Design the rim for a small off-road robot's wheel. The tyre and the hub are fixed; distances are from the tyre's middle plane.

1. Tyre: hollow-core rubber, 200 x 52 mm, never inflated. Its bore is 111 mm unstretched and should sit stretched by about 4 %. The seat is 39 wide, and the rubber leaves room for retaining lips up to 126.6 in diameter. It is pulled on over a lip by hand.
2. Hub: a flange 62 in diameter, whose face is 18.5 outboard, with a pilot 29.96 in diameter and 2.5 long. Four M5 threads lie on a 50 mm circle. The wheel comes off outward.
3. The leg's face is 32 inboard; nothing may touch it.
4. Loads: 240 N upward, 18 N m of drive, and a knock of 500 N sideways at the ground.
5. Mud, water and stones.

Each robot has four, so 100 a year.

Every surface but the screw holes is round, so the rim is turned from 6061 bar. At 100 a year that avoids a casting tool, and the tyre's seat comes out true to the bore.

The seat is 116 mm in diameter, which stretches the tyre by 4 %. A lip 5 mm high and 2.5 wide on each side holds it, at 126 mm in diameter. The rim is 44 mm wide and stays 10 mm clear of the leg.

The barrel under the seat is 2 mm thick, and the disc 2.5, flush with the hub's pilot. A side knock and the wheel load put 55 N m and 500 N of thrust into the disc. At the hub's edge that is a peak of 21 N per mm of circumference, and over half the 25 mm span it bends the disc to about 250 MPa, not far under the 276 of 6061-T6.

The disc's outer face is recessed 1 mm within 84 mm. Four 5.5 mm holes take the screws, 180 N each at peak torque. Paint keeps off the weather. The bore, the disc's inner face within 62 mm and a 10 mm spot under each screw head are masked: the hub's pilot leaves only 0.02 mm a side, less than a coat of paint, and the screws should clamp bare metal.

The model, in CadQuery:

```python
"""Rim."""

import cadquery as cq

LEAD = 0.5  # lead-in chamfer
CLEAR = {2.5: 2.9, 3: 3.4, 4: 4.5, 5: 5.5, 6: 6.6}  # ISO 273
HUB_PILOT = 30
WHEEL_PCD = 50
RIM_D, RIM_SEAT, RIM_W, RIM_WALL, RIM_LIP = 126, 116, 44, 2, 2.5
DISC_T, DISC_RECESS_D, DISC_RECESS = 2.5, 84, 1


def turned(profile):
    """A round piece about z, from its half section (radius, z)."""
    return cq.Workplane("XZ").polyline(profile).close().revolve(360, (0, 0, 0), (0, 1, 0))


def rim_profile():
    lip, seat, half = RIM_D / 2, RIM_SEAT / 2, RIM_W / 2
    face, bore = half - DISC_RECESS, HUB_PILOT / 2
    outside = [(lip - LEAD, -half), (lip, LEAD - half), (lip, RIM_LIP - half), (seat, RIM_LIP - half), (seat, half - RIM_LIP), (lip, half - RIM_LIP), (lip, half - LEAD), (lip - LEAD, half)]
    disc = [(DISC_RECESS_D / 2 + 2, half), (DISC_RECESS_D / 2, face), (bore, face), (bore, face - DISC_T + LEAD), (bore + LEAD, face - DISC_T)]
    return outside + disc + [(seat - RIM_WALL - 1, face - DISC_T), (seat - RIM_WALL, face - DISC_T - 1), (seat - RIM_WALL, LEAD - half), (seat - RIM_WALL + LEAD, -half)]


rim = (
    turned(rim_profile())
    .copyWorkplane(cq.Workplane("XY", origin=(0, 0, RIM_W / 2)))
    .polarArray(WHEEL_PCD / 2, 45, 360, 4)
    .hole(CLEAR[5], 5)
)

result = rim
```
